Behind a small front panel at the top of a rack sits the circuit board that watches the equipment. This part is the panel and carries the board.

Datum: x from the centre line, y back from the rack's flanges, z up from the shelf it rests on, in mm.

- Rack: 482.6 wide, M6 screws at x ±232.5, z 20.2 and 64.7. These screws also earth the panel to the rack. The panel space ends at z 86.9. The shelf is 438 wide between its lips.
- Board: 230 x 90, from y 3 to 93, underside at z 8; M4 fixings at x -18 and 198, y 30 and 86.
- Connectors to reach from the front, centred at z 17: 34 x 16 at x 20, 64 x 18 at x 85 and at x 155.
- Alarm terminal: snaps into 54.4 x 12.4 at x 132, z 68, and grips a 2 mm sheet.
- Load: plugs pushed in by hand, about 50 N.

1,000 a year, indoors, in view when the door is open.

Panel and carrier can be one piece. I fold a single 2 mm sheet of DC01 steel along the panel's lower edge, so there is no joint between them to line up or screw. The thickness is the one that the alarm terminal grips.

The floor is 431 mm wide and drops between the shelf's lips with 3.5 mm a side. It runs back 140 mm, which leaves 47 mm behind the board for its cables. A plug's push travels along this floor into the fold, where the sheet is stiff.

The full-width panel begins 4 mm above the underside, clear of the bend, and ends at 86.5 mm, just inside its space. Four 7.1 mm holes take clinched standoffs for the board. The windows are plain rectangles at the sizes asked, punched flat before the fold. Powder coating gives the visible finish. It would insulate the panel from its screws, so the four seats under the screw heads, 12 mm across, are masked and stay bare to earth it.

The model, in CadQuery:

```python
"""Monitor tray."""

import cadquery as cq

SHELF_T = 2
U, RACK_W, RACK_X = 44.45, 482.6, 232.5
MONITOR_HOLES = (U / 2, 1.5 * U)
FACE_T = 2
FACE_GAP = 0.4
TRAY_W = 435
MONITOR_L = 140
MONITOR_AT = (90, 48)
MONITOR_SCREWS = [(x, y) for x in (-108, 108) for y in (-18, 38)]
PORTS = [(20, 34, 16), (85, 64, 18), (155, 64, 18)]  # x, width and height of each window
PORT_Z = 17
ALARM_AT = (132, 68)


def windows(points, w, h, depth):
    return cq.Workplane("XZ").pushPoints(points).rect(w, h).extrude(depth)


def rack_face(bottom, top, screws):
    return (
        cq.Workplane("XZ")
        .center(0, (bottom + top) / 2)
        .rect(RACK_W, top - bottom)
        .extrude(FACE_T)
        .cut(
            cq.Workplane("XZ")
            .pushPoints([(x, z) for x in (-RACK_X, RACK_X) for z in screws])
            .circle(7.5 / 2)
            .extrude(FACE_T)
        )
    )


t = FACE_T

# Sheet bent at an inside radius of one thickness
tray = (
    cq.Workplane("YZ")
    .moveTo(-t, 4 * t)
    .lineTo(-t, 2 * t)
    .tangentArcPoint((t, 0), relative=False)
    .lineTo(MONITOR_L, 0)
    .lineTo(MONITOR_L, t)
    .lineTo(t, t)
    .tangentArcPoint((0, 2 * t), relative=False)
    .lineTo(0, 4 * t)
    .close()
    .extrude(TRAY_W / 2 - t, both=True)
)

p = tray.union(rack_face(2 * t, 2 * U - SHELF_T - FACE_GAP, [z - SHELF_T for z in MONITOR_HOLES]))
for x, w, h in PORTS:
    p = p.cut(windows([(x, PORT_Z)], w, h, t))
p = p.cut(windows([ALARM_AT], 54.4, 12.4, t))
p = p.cut(
    cq.Workplane("XY")
    .pushPoints([(MONITOR_AT[0] + x, MONITOR_AT[1] + y) for x, y in MONITOR_SCREWS])
    .circle(7.1 / 2)
    .extrude(t)
)

result = p
```
